In a robot's shoulder linkage this rod runs beside a 200 mm link and keeps the next link parallel. Heights are from the face on which both of its ends lie.

- Two crank pins, 12 mm in diameter and 200 mm apart. Each turns in two-way swing in a flanged bush, 12 × 14 × 7 mm, whose 1 mm flange lies on the face.
- A circlip on each pin starts at 7.1 mm and reaches about 9 mm from the pin's axis.
- Between the ends, the rod passes through a notch in the link from 12 to 36 mm off the link's centre line, and 10.6 mm high. As the joint turns, the rod's own centre line moves between 20 and 28 mm off.
- Load: up to 6.6 kN, push or pull, in a spasm.
- Indoors, 50 a year.

Buckling sets the middle, the circlips set the ends. I laser the rod from 8 mm 7075-T6 plate, then thin, ream and chamfer the eyes on the mill.

- The notch leaves 8 mm on each side of the rod's line at its nearest, so the bar is 14 mm wide and clears by 1 mm.
- At 14 × 8 mm the weak axis has 597 mm⁴. Over 200 mm that buckles at about 10.6 kN, against 6.6.
- The eyes are 6 mm thick, so that bush and circlip fit over them. Full thickness starts 13 mm from each pin, clear of the circlip.
- Each eye is 21 mm across round a 14 mm bore. Its two 3.5 × 6 mm walls, less the bore's chamfer, leave 39.1 mm² and carry 6,600 / 39.1 = 169 MPa on average, more at the bore's edge. That is why I use 7075 and not a softer alloy.
- Each bore has a chamfer of 1.7 mm × 45° on the flange's side, where the bush goes in. A sharp edge there would catch the bend under the flange and hold it off the eye, and the circlip has only 0.1 mm to spare.

The part in build123d (millimetres):

```python
"""Rear rod."""

import math
from collections import namedtuple
from build123d import *

UP, DOWN = (0, 0, 1), (0, 0, -1)
PITCH = {2: 0.4, 2.5: 0.45, 3: 0.5, 4: 0.7, 5: 0.8, 6: 1, 8: 1}  # ISO 261 coarse; M8 is fine
LEAD_IN = 0.5


def polar(radius, angle, about=(0, 0)):
    return about[0] + radius * math.cos(math.radians(angle)), about[1] + radius * math.sin(math.radians(angle))


REAR_L = 200
EYE_R = 10.5
EYE_T = 6
BUSH_LIP = 1
BUSH_CHAMFER = 1.7  # at 45 degrees, clear of the bend under the bush's flange
REAR_ROD_BAR = (14, (1, 9), 13)
ROD_PIN = 12
DOWEL_D = 4
Bore = namedtuple("Bore", "kind at along d depth through sink", defaults=(False, 0))


def on_face(points, z):
    return [(x, y, z) for x, y in points]


def reamed(spots, along, d, depth, through=False):
    return [Bore("ream", at, along, d, depth, through, d + 2 * LEAD_IN) for at in spots]


def core_of(bore):
    """The drill that goes first, and how deep its full diameter goes."""
    if bore.kind == "tap":
        return round(bore.d - PITCH[bore.d], 1 if bore.d > 3 else 2), bore.depth + 3 * PITCH[bore.d]
    if bore.kind == "ream":
        return (round(bore.d - 0.2, 1) if bore.d <= 13 else bore.d - 0.5), bore.depth + (bore.d > DOWEL_D)
    return bore.d, bore.depth


def bores(table):
    cutters = []
    for b in table:
        r, (core, deep) = b.d / 2, core_of(b)
        side = [(b.sink / 2, 0), (r, b.sink / 2 - r)] if b.sink else [(r, 0)]
        end = [(0, b.depth)] if b.through or b.kind in ("flat", "seat") else [(core / 2, b.depth), (core / 2, deep), (0, deep + 0.3 * core)]
        points = list(dict.fromkeys([(0, 0), *side, (r, b.depth), *end]))
        face = Face(Wire.make_polygon([(x, 0, z) for x, z in points]))
        cutters.append(Solid.revolve(face, 360, Axis.Z).moved(Plane(b.at, z_dir=b.along).location))
    return cutters


def slab(x, y, z):
    return Solid.make_box(x[1] - x[0], y[1] - y[0], z[1] - z[0], Plane((x[0], y[0], z[0])))


def disc(centre, radius):
    return Face(Wire.make_circle(radius, Plane((*centre, 0))))


def pad(x, y, radius=3):
    face = Face.make_rect(x[1] - x[0], y[1] - y[0], Plane(((x[0] + x[1]) / 2, (y[0] + y[1]) / 2, 0)))
    return face.fillet_2d(radius, face.vertices())


def hollow_corners(builder):
    """The vertices at which the outline of a sketch in the making turns inward."""
    face = builder.face()
    return [v for v in face.outer_wire().vertices() if sum(face.is_inside((*polar(0.2, t + 1, (v.X, v.Y)), v.Z)) for t in range(0, 360, 6)) > 31]


def plate(outline, z, holes):
    """A flat piece between two heights, less its holes."""
    with BuildPart() as piece:
        with BuildSketch(Plane.XY.offset(z[0])):
            add(outline)
        extrude(amount=z[1] - z[0])
        add(bores(holes), mode=Mode.SUBTRACT)
    return piece.part


def blended(shapes, radius=5):
    """Overlapping outlines as one, with its hollow corners rounded."""
    with BuildSketch() as outline:
        for shape in shapes:
            add(shape if shape.faces()[0].normal_at().Z > 0 else -shape.faces()[0])
        if hollows := hollow_corners(outline):
            fillet(hollows, radius)
    return outline.sketch


EYE_Z = (BUSH_LIP, BUSH_LIP + EYE_T)


def rod_holes(length):
    """Reamed and chamfered from the flange's side, where the bushes go in."""
    holes = reamed(on_face([(0, 0), (length, 0)], EYE_Z[0]), UP, ROD_PIN + 2 * BUSH_LIP, EYE_T, True)
    return [b._replace(sink=b.d + 2 * BUSH_CHAMFER) for b in holes]


def rod_outline(length, bar):
    return blended([pad((0, length), (-bar[0] / 2, bar[0] / 2), 1), disc((0, 0), EYE_R), disc((length, 0), EYE_R)], 8)


length = REAR_L
bar = REAR_ROD_BAR

width, faces, reach = bar
with BuildPart() as link:
    add(plate(rod_outline(length, bar), EYE_Z, rod_holes(length)))
    add(plate(rod_outline(length, bar), faces, rod_holes(length)) & slab((reach, length - reach), (-width, width), faces))

result = link.part
```
